An 11 mm arm tube with a cord inside rocks on a desk lamp's pivot by means of this part, which must leave the tube's bore clear. From its front face, the 30 mm standing half begins at 0.5 mm; a nylon washer lies at 0 to 2 mm, a fixed web with a 10.5 mm bore at 2 to 5.5, a second nylon washer to 7.5, a 1 mm washer that must turn with this part (10.3 mm hole with flats 8.6 apart) to 8.5, a spring to 9.25, an M10 × 1 nut to 12.25 and a cap at 14.5. A 3 × 10 mm dowel, 12 mm from the pivot axis and square to the arm, must stand 3 mm out, into a curved slot in the standing half, 4 mm wide and with its floor at 3.5 mm, whose ends stop the arm; the stack is clamped with 240 N, the arm brings up to 2 N·m, and 3,000 are made a year.

Arm and spindle must not cross, so the body is a Ø30 disc, 14 mm thick, with the tube passing through its middle and the solid spindle standing on its face. The 11.1 mm cross hole leaves 1.45 mm of steel on both sides and 0.1 mm of play for brazing.

The spindle is Ø10.44 for 7 mm, through the first nylon washer and the web and into the second washer. From there to 14 mm it is Ø10 with flats 8.5 mm apart, threaded M10 × 1 from 8.5 mm on. They drive the keyed washer, so the arm's movement cannot work the nut loose. The end stays 0.5 mm short of the cap.

The dowel's hole is Ø3 for 7 mm and then Ø2.7. That step keeps the dowel from sinking, and the standing half keeps it from coming out. Disc and spindle are turned from one S355 bar, then milled and drilled.

The model, in FreeCAD:

```python
"""Moving hub."""

import FreeCAD as App
import Part
from FreeCAD import Vector

ARM_D = 11
THREAD_D = 10
BRAZE_PLAY = 0.1
EDGE = 0.5  # chamfer of outer edges
BURR = 0.3  # chamfer of bores and small edges
HUB_D = 30
HUB_T = 14
SPINDLE_D = 10.44
SPINDLE_L, SPINDLE_FLATS, FLATS_L = 14, 8.5, 7
PIN_D, PIN_L = 3, 10  # ISO 8734 dowel
PIN_R, PIN_OUT, PIN_PILOT_D, PIN_PILOT_L = 12, 3, 2.7, 8.5

hub = Part.makeCylinder(HUB_D / 2, HUB_T, Vector(0, 0, -HUB_T))
rims = [e for e in hub.Edges if isinstance(e.Curve, Part.Circle)]
hub = hub.makeChamfer(BURR, rims)

flats_z = SPINDLE_L - FLATS_L
spindle = Part.makeCylinder(SPINDLE_D / 2, flats_z)
thread = Part.makeCylinder(THREAD_D / 2, FLATS_L, Vector(0, 0, flats_z))
tip = [
    e
    for e in thread.Edges
    if isinstance(e.Curve, Part.Circle) and e.Curve.Center.z > flats_z + FLATS_L / 2
]
thread = thread.makeChamfer(EDGE, tip)

# two flats drive the keyed washer
flats = Part.makeBox(
    SPINDLE_D,
    SPINDLE_FLATS,
    FLATS_L,
    Vector(-SPINDLE_D / 2, -SPINDLE_FLATS / 2, flats_z),
)
thread = thread.common(flats)
hub = hub.fuse(spindle).fuse(thread)

# the pin is shut in between this step and the slot's floor
pin_top = Vector(0, PIN_R, 0)
down = Vector(0, 0, -1)
pin_bore = Part.makeCylinder(PIN_D / 2, PIN_L - PIN_OUT, pin_top, down)
pin_pilot = Part.makeCylinder(PIN_PILOT_D / 2, PIN_PILOT_L, pin_top, down)
hub = hub.cut(pin_bore).cut(pin_pilot)

arm_bore = Part.makeCylinder(
    (ARM_D + BRAZE_PLAY) / 2,
    2 * HUB_D,
    Vector(-HUB_D, 0, -HUB_T / 2),
    Vector(1, 0, 0),
)
result = hub.cut(arm_bore).removeSplitter()
Part.show(result)
```
